Six wires of up to 16 A each meet one supply core in this part, which passes 32 A at most. All sizes run from the axis of the M5 screw that clamps it, with the core's ring terminal, onto a brass seat 8 mm across. The seat stands 0.5 mm above a plastic deck whose edge lies 13 mm from the axis, and barriers 62.4 mm apart, centred on the axis, close its ends. The wires bring push-on terminals for standard 6.3 x 0.8 mm tabs; their sleeves are 9.8 mm wide and 6 mm thick, grip 8 mm of the tab, and must hang clear of the deck. Every unit uses two, one for neutral and one for earth: 8,000 a year, indoors at up to 45 °C.

Tinned copper is the choice, since brass would have more than three times the resistance. The tabs must be 0.8 mm thick, so the bar is stamped whole from 0.8 mm strip, flat and without joints.

The body is 62 x 18 mm. Its length leaves 0.4 mm between the barriers, which stop it turning under the screw. Six tabs stand along one edge at 10.5 mm, so neighbouring sleeves clear each other by 0.7 mm. Each tab is 13 mm long and ends 22 mm from the axis. A sleeve that grips 8 mm then stops at 14 mm, 1 mm clear of the deck's edge.

If both outlets of one phase feed the same half, that half carries 32 / (18 x 0.8) = 2.2 A/mm². The tabs are the narrowest place, with 16 / (4.7 x 0.8) = 4.3 A/mm² at their detent holes. The screw hole is 5.3 mm, and the corners are rounded for the die.

The model, in CadQuery:

```python
"""Neutral bar."""

import cadquery as cq

TAB_W = 6.3
TAB_T = 0.8
TAB_CHAMFER = 1
DETENT_D, DETENT_AT = 1.6, 4.5  # the push-on terminal's dimple catches in this hole
STUD_HOLE = 5.3
TAB_PITCH, BAR_W, BAR_TAB_L, BAR_END, BAR_R = 10.5, 18, 13, 0.5, 1
POLE_TABS = (6, 2, 2, 2, 6)  # PE, L3, L2, L1, N


def tab(length):
    """A push-on tab, from its tip at the origin along +y."""
    return (
        cq.Workplane("XY")
        .box(TAB_W, length, TAB_T, centered=(True, False, False))
        .edges("|Z and <Y")
        .chamfer(TAB_CHAMFER)
        .faces(">Z")
        .workplane(origin=(0, DETENT_AT, 0))
        .hole(DETENT_D)
    )


def bar_tips(tabs):
    return [((i - (tabs - 1) / 2) * TAB_PITCH, -BAR_W / 2 - BAR_TAB_L) for i in range(tabs)]


tabs = POLE_TABS[-1]

bar = (
    cq.Workplane("XY")
    .box(tabs * TAB_PITCH - 2 * BAR_END, BAR_W, TAB_T, centered=(True, True, False))
    .edges("|Z")
    .fillet(BAR_R)
)
for x, y in bar_tips(tabs):
    bar = bar.union(tab(BAR_TAB_L).translate((x, y, 0)))

bar = (
    bar.edges("|Z")
    .filter(lambda e: abs(e.Center().y + BAR_W / 2) < 0.01
            and abs(e.Center().x) < (tabs - 1) * TAB_PITCH / 2 + TAB_W / 2 + 0.01)
    .fillet(BAR_R / 2)
    .faces(">Z")
    .workplane(origin=(0, 0, 0))
    .hole(STUD_HOLE)
)

result = bar
```
